Between motor and reducer in a robot's wrist joint we need a partition that also carries the rotor's front bearing. The datum is its face towards the motor; depths run towards the reducer.

- Housing: bore Ø90. Twelve M3 screws and a Ø3 pin on a Ø84 circle clamp the whole stack; 3 mm of it is yours.
- Reducer: a flat face at 3 mm with a Ø76 bore. Inside that bore you have room down to 5.4 mm, and deeper only within Ø48.
- Motor carrier: a Ø73.98 nose, 1.4 mm long, that must be centred on the bearing.
- Bearing: 25 × 37 × 7, from 6 to 13 mm. The reducer's Ø30 hub comes up to it from the far side.

The rotor turns at up to 3,535 rpm and pushes the bearing with about 110 N, in either direction. Reducer, bearing and motor must share one axis closely. Quantity: 1,800 a year.

Concentricity decides this part, so it is turned from 6061 bar, and all three centring diameters are cut on the lathe.

A flange of Ø89.5 × 3 lies in the stack. It is loose in the housing on purpose, because the reducer centres it through a Ø75.98 pilot, 2 mm high. On the motor side a Ø74 recess, 1.5 mm deep, takes the carrier's nose. The bearing's Ø37 seat opens into the same recess, so both can be bored in one clamping.

A Ø43 hub reaches 14.5 mm deep round the bearing, inside the reducer's Ø48 room. The thrust goes both ways, so the bearing stands between a lip and a circlip. The lip is 1.5 mm thick with a Ø32 hole for the reducer's hub, and 110 N shears it by only 110 / (π × 37 × 1.5) = 0.6 MPa. The circlip's groove is Ø39, with 3 mm of metal behind it.

CAD program (FreeCAD, mm):

```python
"""Small reducer lid. z = 0 is the joint's origin: the datum, the face towards the motor, lies at z = -23.5, and depths run towards -z."""

import FreeCAD as App
import Part
from FreeCAD import Vector
import math

CLOSE = 0.02  # play of what centres the rotor, the wave generator and the encoders: H6/h6, gauged on the lathe
LEAD = 0.5  # lead-in chamfer
CLEARANCE = {3: 3.4, 4: 4.5, 5: 5.5, 6: 6.6}
BEARING_W = 7
LID_PILOT, LID_RECESS = 2, 1.5  # the lid centres in the flexspline, the motor carrier in the lid
GEAR_SCREWS = 12

rim_dia = 98
bearing = (25, 37)  # both of the rotor's: bore, outside
bearing_clip = (39, 1.5)  # DIN 472: groove diameter, thickness
clip_land = 3 * (bearing_clip[0] - bearing[1]) / 2  # DIN 472: three groove depths stand behind the groove

wall = 4
face = 67  # from the origin to the output flange's face
spline_t = 8.5
cross_roller = (17, 74, 84)  # width, track diameter, outer screw circle
brim = 3
gear_screw = 3
recess = 7.5
web = 4.5
flange_t = 3
sleeve = 74

gear_d = rim_dia - 2 * wall
z_spline = -face + recess + web
z_roller = z_spline + spline_t
z_brim = z_roller + cross_roller[0]
z_lid = z_brim + brim
z_carrier = z_lid + flange_t
z_front = z_carrier - LID_RECESS - clip_land - bearing_clip[1] - BEARING_W  # the locating bearing
GEAR_PIN = 3


def circle_of(diameter, count, z, start=0):
    """Places on a screw circle."""
    angles = [math.radians(start + 360 * i / count) for i in range(count)]
    return [Vector(diameter / 2 * math.cos(a), diameter / 2 * math.sin(a), z) for a in angles]


def section(points):
    """Half the section of a round piece, from (diameter, z); a third number chamfers that corner."""
    corners = [Vector(p[0] / 2, 0, p[1]) for p in points]
    outline = []
    for i, p in enumerate(points):
        corner = corners[i]
        if len(p) == 3:
            for neighbour in (corners[i - 1], corners[(i + 1) % len(corners)]):
                outline.append(corner + (neighbour - corner).normalize() * p[2])
        else:
            outline.append(corner)
    return Part.Face(Part.makePolygon(outline + [outline[0]]))


def turned(points):
    return section(points).revolve(Vector(0, 0, 0), Vector(0, 0, 1), 360)


def reducer_lid_outline():
    """Its bearing lies between a shoulder and a circlip, and takes the wave generator's thrust both ways."""
    brim_bore = cross_roller[1] + 2
    seat, hub, pilot_d = bearing[1], bearing_clip[0] + 4, brim_bore - CLOSE
    z_end, z_pilot, z_recess = z_front - 1.5, z_lid - LID_PILOT, z_carrier - LID_RECESS
    return [(seat - 5, z_end), (hub, z_end, LEAD), (hub, z_pilot), (pilot_d, z_pilot, 0.3), (pilot_d, z_lid), (gear_d - 0.5, z_lid, LEAD), (gear_d - 0.5, z_carrier, LEAD),
            (sleeve, z_carrier), (sleeve, z_recess), (seat, z_recess, LEAD), (seat, z_front), (seat - 5, z_front)]


def flange_holes():
    z, depth = z_lid - 1, flange_t + 2
    screws = circle_of(cross_roller[2], GEAR_SCREWS, z, 180 / GEAR_SCREWS)
    pins = circle_of(cross_roller[2], 1, z, 180)
    return ([Part.makeCylinder(CLEARANCE[gear_screw] / 2, depth, place) for place in screws]
            + [Part.makeCylinder(GEAR_PIN / 2, depth, place) for place in pins])


piece = turned(reducer_lid_outline())
groove = Part.makeCylinder(bearing_clip[0] / 2, bearing_clip[1], Vector(0, 0, z_front + BEARING_W))
result = piece.cut([groove] + flange_holes())
Part.show(result)
```
